Leads from a machine's electrical cabinet cross from the rear guard wall to the gantry's beam, over open space above a wet tray. They need a bridge that also ties the two together.

- The two sheet faces are 594 apart. Each has M5 clinch nuts 35 to both sides of the centre line; this screw line is the height datum.
- Each face has a cable opening 94 wide and 46 high, centred 45 above the datum. Its grommet stands out 3 all round.
- Twenty leads come from the cabinet. Fourteen turn down, and seven hoses come up, on a line 211 from the beam's face.
- Leads are laid in from above after the bridge is up. Screws are driven from inside the faces.
- Weight of the looms: under 5 kg. Coolant mist.
- Volume: 120 a year.

Leads laid in from above call for an open channel. It is 2 mm DC01, laser-cut, folded and powder-coated, 110 wide and 55 high. Inside it is 106 wide, so the 100 mm grommets fit between its walls.

At each end the floor turns down in a 28 mm flange with two 5.5 mm holes on the screw line. The screws sit below the leads and never touch them. The flanges are 98 wide, so they clear the bends of the side walls.

A 90 x 90 opening in the floor, 211 from the beam, lets the other leads pass; its corners are rounded to 12 for a grommet. Only the walls carry there: 50 N in the middle gives 50 · 594 / 4 = 7,400 N mm, and over two walls of 2 x 55 that is about 4 MPa.

The part in build123d (millimetres):

```python
"""Cable duct. z = 0 is the floor's underside, 15 above the screw line; y = 0 is midway between the two faces, with the beam toward -y."""

import math
from build123d import *

DOWN = (0, 0, -1)
ADD = Mode.ADD
CUT = Mode.SUBTRACT


def pm(size, about=0):
    return about - size, about + size


def grid(xs, ys, zs=(0,)):
    return [(x, y, z) for x in xs for y in ys for z in zs]


CLEAR = {3: 3.4, 4: 4.5, 5: 5.5, 6: 6.6, 8: 9, 10: 11, 12: 13.5, 16: 17.5}
SHEET = 2
TRAY_GLAND = (390, 1735)
GUARD_DEEP = 2120
DUCT_WIDE = 110
DUCT_HIGH = 55
DUCT_BOLTS = grid(pm(35), (0,), (-15,))
DROP_Y = TRAY_GLAND[1]
DROP = (90, 90, 12)
BEAM_Y = 1294
BEAM_DEEP = 226
BEAM_BACK = BEAM_Y + BEAM_DEEP + 2 * SHEET


def rods(points, way, d, length, mode=ADD):
    with Locations(*[Plane(p, z_dir=way).location for p in points]):
        Cylinder(d / 2, length, align=(Align.CENTER, Align.CENTER, Align.MIN), mode=mode)


def drill(points, way, d, depth):
    rods(points, way, d, depth, CUT)


def outline(points, radius=0):
    with BuildSketch() as shape:
        Polygon(*points, align=None)
        if radius:
            fillet(shape.vertices(), radius)
    return shape.sketch


def oblong(x0, x1, y0, y1, radius=0):
    return outline([(x0, y0), (x1, y0), (x1, y1), (x0, y1)], radius)


def opening(size, x=0, y=0, grown=0):
    wide, high, corner = size
    return oblong(*pm(wide / 2 + grown, x), *pm(high / 2 + grown, y), corner + grown)


def prism(plane, shape, length, mode=ADD):
    extrude(plane * shape, amount=length, dir=plane.z_dir, mode=mode)


def folded(points, t, r=None):
    """The section of a folded sheet: the corners of one face, with the metal on the left and bends of inside radius r."""
    r, corners = r or t, [Vector(*p) for p in points]
    ways = [(b - a).normalized() for a, b in zip(corners, corners[1:])]
    lefts = [Vector(-w.Y, w.X) for w in ways]
    with BuildSketch() as section:
        with BuildLine():
            for side in (0, t):
                here = corners[0] + lefts[0] * side
                for k, corner in enumerate(corners[1:-1]):
                    turn = math.atan2(ways[k].cross(ways[k + 1]).Z, ways[k].dot(ways[k + 1]))
                    reach = (r + t if turn > 0 else r) * abs(math.tan(turn / 2))
                    start, end = corner - ways[k] * reach + lefts[k] * side, corner + ways[k + 1] * reach + lefts[k + 1] * side
                    if (start - here).length > 1e-6:
                        Line(here, start)
                    TangentArc(start, end, tangent=ways[k])
                    here = end
                Line(here, corners[-1] + lefts[-1] * side)
            for k in (0, -1):
                Line(corners[k], corners[k] + lefts[k] * t)
        make_face()
    return section.sketch


def flange(a, b, out, up, depth, t=SHEET, back=0):
    """A square flange on the edge a to b of a sheet's outer face: it runs on toward out, turns to up, and may turn back again."""
    a, b, out, up = (Vector(*v) for v in (a, b, out, up))
    plane = Plane(a, out, out.cross(up))
    points = [(0, 0), (2 * t, 0), (2 * t, depth)] + [(2 * t - back, depth)] * bool(back)
    extrude(plane * folded(points, t), amount=(b - a).length, dir=(b - a).normalized())


long = GUARD_DEEP - SHEET - BEAM_BACK
with BuildPart() as duct:
    half, end = DUCT_WIDE / 2, long / 2 - 2 * SHEET
    prism(Plane.XZ.offset(-end), folded([(-half, DUCT_HIGH), (-half, 0), (half, 0), (half, DUCT_HIGH)], SHEET), 2 * end)
    for s in (-1, 1):
        flange((-half + 6, s * end, SHEET), (half - 6, s * end, SHEET), (0, s, 0), DOWN, 28)
        drill([(x, s * long / 2, z) for x, _, z in DUCT_BOLTS], (0, -s, 0), CLEAR[5], SHEET)
    prism(Plane.XY, opening(DROP, 0, DROP_Y - BEAM_BACK - long / 2), SHEET, CUT)  # for the hoses, and the leads that stay on the gantry

result = duct.part
```
